A small motor slides into the neck of a gearbox and must stay there while a robot car bumps about. It must also come out for replacement. Distances are from the motor's rear face, forward along the motor.
- The motor weighs 18 g. Its rear bearing boss is 10 mm in diameter and 2 mm high.
- Two solder tags stand on one flat side, 1.5 to 3.5 mm from the rear face. Their inner sides are 11.8 mm apart.
- The neck has two flat outer faces 17.6 mm apart, and begins 13.7 mm from the rear face.
- Each face has a lug 4.4 mm square and 1.8 mm high, centred at 19 mm.
- 8,000 pieces a year.

A soft part can be both fastener and spring, so this is a single U of TPU that hooks over the two lugs and can be unhooked again.

Its legs are 0.9 mm thick and lie on the neck's flats. They are 10.4 mm wide, because one of them has to pass between solder tags 11.8 mm apart. Each leg has a window 5.6 mm wide for its lug, which stands 0.9 mm proud of the strap.

The far edge of the window is 20.8 mm from the rear face, and the far side of the lug is at 21.2 mm. The strap must therefore stretch 0.4 mm, about 2%, to hook on, and that keeps the motor pressed home.

Across the rear it widens to a ring with an oval eye, 12 × 10.4 mm, round the bearing boss. In the mould, a core stands between the legs, and side slides form the windows.

CAD program (FreeCAD, mm):

```python
"""Motor strap. z = 0 is the motor's rear face and +z points away from the motor; the legs run toward -z and lie on the neck's flats.
LUG_X, MOTOR_X and STRAP_START are measured from the wheel's axle, which is 52 mm forward of the rear face."""

import math
import FreeCAD as App
import Part
from FreeCAD import Vector

NECK_W = 17.6
LUG_X = 33
LUG_SIZE = 4.4
MOTOR_X = 27
MOTOR_LENGTH = 25
STRAP_T, STRAP_W, STRAP_START, STRAP_RING, STRAP_EYE = 0.9, 10.4, 28.3, 15.6, (12, 10.4)
STRAP_CORNER_R, LUG_CORNER_R = 2, 0.6
STRAP_STRETCH = 0.4
STRAP_END = MOTOR_X + MOTOR_LENGTH

outer, legs = NECK_W + 2 * STRAP_T, STRAP_END - STRAP_START


def round_top(box, z, radius):
    """Round the two top edges that run along x."""
    edges = [e for e in box.Edges
             if abs(e.CenterOfMass.z - z) < 1e-3 and abs(e.CenterOfMass.y) > 1]
    return box.makeFillet(radius, edges)


loop = Part.makeBox(STRAP_W, outer, legs + STRAP_T, Vector(-STRAP_W / 2, -outer / 2, -legs))
loop = round_top(loop, STRAP_T, 2 + STRAP_T)
neck = Part.makeBox(STRAP_W, NECK_W, 2 * legs + 4, Vector(-STRAP_W / 2, -NECK_W / 2, -2 * legs - 4))
neck = round_top(neck, 0, 2)
strap = loop.cut(neck).removeSplitter()

leg_corners = [e for e in strap.Edges
               if abs(e.CenterOfMass.z + legs) < 1e-3
               and abs(abs(e.CenterOfMass.x) - STRAP_W / 2) < 1e-3]
strap = strap.makeFillet(STRAP_CORNER_R, leg_corners)

# ring: an ellipse with its two ends cut flat
ellipse = Part.Ellipse(Vector(0, NECK_W / 2, 0), Vector(-STRAP_RING / 2, 0, 0), Vector(0, 0, 0))
a = math.acos((NECK_W - 4.2) / NECK_W)
edges = [
    ellipse.toShape(a, math.pi / 2),
    ellipse.toShape(math.pi / 2, math.pi - a),
    Part.LineSegment(ellipse.value(math.pi - a), ellipse.value(math.pi + a)).toShape(),
    ellipse.toShape(math.pi + a, 3 * math.pi / 2),
    ellipse.toShape(3 * math.pi / 2, 2 * math.pi - a),
    Part.LineSegment(ellipse.value(2 * math.pi - a), ellipse.value(a)).toShape(),
]
ring = Part.Face(Part.Wire(edges)).extrude(Vector(0, 0, STRAP_T))
strap = strap.fuse(ring).removeSplitter()

ellipse = Part.Ellipse(Vector(0, STRAP_EYE[0] / 2, 0), Vector(-STRAP_EYE[1] / 2, 0, 0), Vector(0, 0, 0))
eye = Part.Face(Part.Wire([ellipse.toShape()])).extrude(Vector(0, 0, STRAP_T))
strap = strap.cut(eye)

slot = Part.makeBox(LUG_SIZE + 1.2, 2 * outer, LUG_SIZE + 3,
                    Vector(-(LUG_SIZE + 1.2) / 2, -outer, LUG_X - LUG_SIZE / 2 + STRAP_STRETCH - STRAP_END))
slot = slot.makeFillet(LUG_CORNER_R, [e for e in slot.Edges if abs(e.CenterOfMass.y) < 1e-3])
strap = strap.cut(slot).removeSplitter()

result = strap
Part.show(result)
```
